A folding rotor blade needs a pivot that can be tightened fully and still leave the blade loose. There are eight in each drone, 800,000 a year.

Take the top of the motor bell's boss as datum. The boss is steel, tapped M2 x 0.4 right through, 2.9 mm deep, with a 2.1 mm counterbore in its first 0.6 mm. The blade's eye lies on the boss: 2.8 mm thick, 6.4 mm outside, 3.12 mm bore. When the drone is folded, another arm passes 6.3 mm above the datum.

At full speed the blade pulls sideways with about 32 N, at the middle of its eye. The screw sees vibration, damp grass and the occasional blade change by the owner with a small cross-head driver.

One shouldered screw does the work of bolt, bush and washer. The shoulder is 3.0 mm in diameter, giving 0.12 mm of play in the eye, and 3.0 mm long against a 2.8 mm eye. It seats on the boss before the head can pinch the blade.

The M2 thread is 2.8 mm long and stays inside the 2.9 mm boss. Its run-out lies in the counterbore, which leaves about 2 mm engaged. If the seat carried nothing, 32 N acting 2.1 mm above the first engaged thread would put 67 N mm on a core of 0.34 mm³: about 200 MPa. Class 8.8 steel takes that easily.

At 800,000 a year, cold heading with a rolled thread suits the shape; 23MnB4 is then hardened and blackened. The 4.8 mm head is 1.2 mm high, so it ends 4.2 mm above the datum, under the passing arm. Its cross recess is 0.9 mm deep. Thread-locking compound, steel in steel, holds it against vibration.

The model, in CadQuery:

```python
"""Blade screw. Shoulder screw, M2, class 8.8; z = 0 is the face of the shoulder that seats on the bell"""

import cadquery as cq

SHOULDER_D, SHOULDER_LONG, BLADE_THREAD, THREAD_LONG, SCREW_HEAD_D, SCREW_HEAD_HIGH = 3, 3.0, 2, 2.8, 4.8, 1.2
RECESS = [(1.2, -0.3), (1.2, 0.3), (0.3, 0.3), (0.3, 1.2), (-0.3, 1.2), (-0.3, 0.3), (-1.2, 0.3), (-1.2, -0.3), (-0.3, -0.3), (-0.3, -1.2), (0.3, -1.2), (0.3, -0.3)]
RECESS_DEEP = 0.9

top = SHOULDER_LONG + SCREW_HEAD_HIGH
screw = (
    cq.Workplane("XY", origin=(0, 0, -THREAD_LONG))
    .circle(BLADE_THREAD / 2).extrude(THREAD_LONG)
    .faces("<Z").chamfer(0.2)
)
shoulder = cq.Workplane("XY").circle(SHOULDER_D / 2).extrude(SHOULDER_LONG)
head = (
    cq.Workplane("XY", origin=(0, 0, SHOULDER_LONG))
    .circle(SCREW_HEAD_D / 2).extrude(SCREW_HEAD_HIGH)
    .faces(">Z").chamfer(0.3)
)
recess = cq.Workplane("XY", origin=(0, 0, top)).polyline(RECESS).close().extrude(-RECESS_DEEP)

result = screw.union(shoulder).union(head).cut(recess)
```
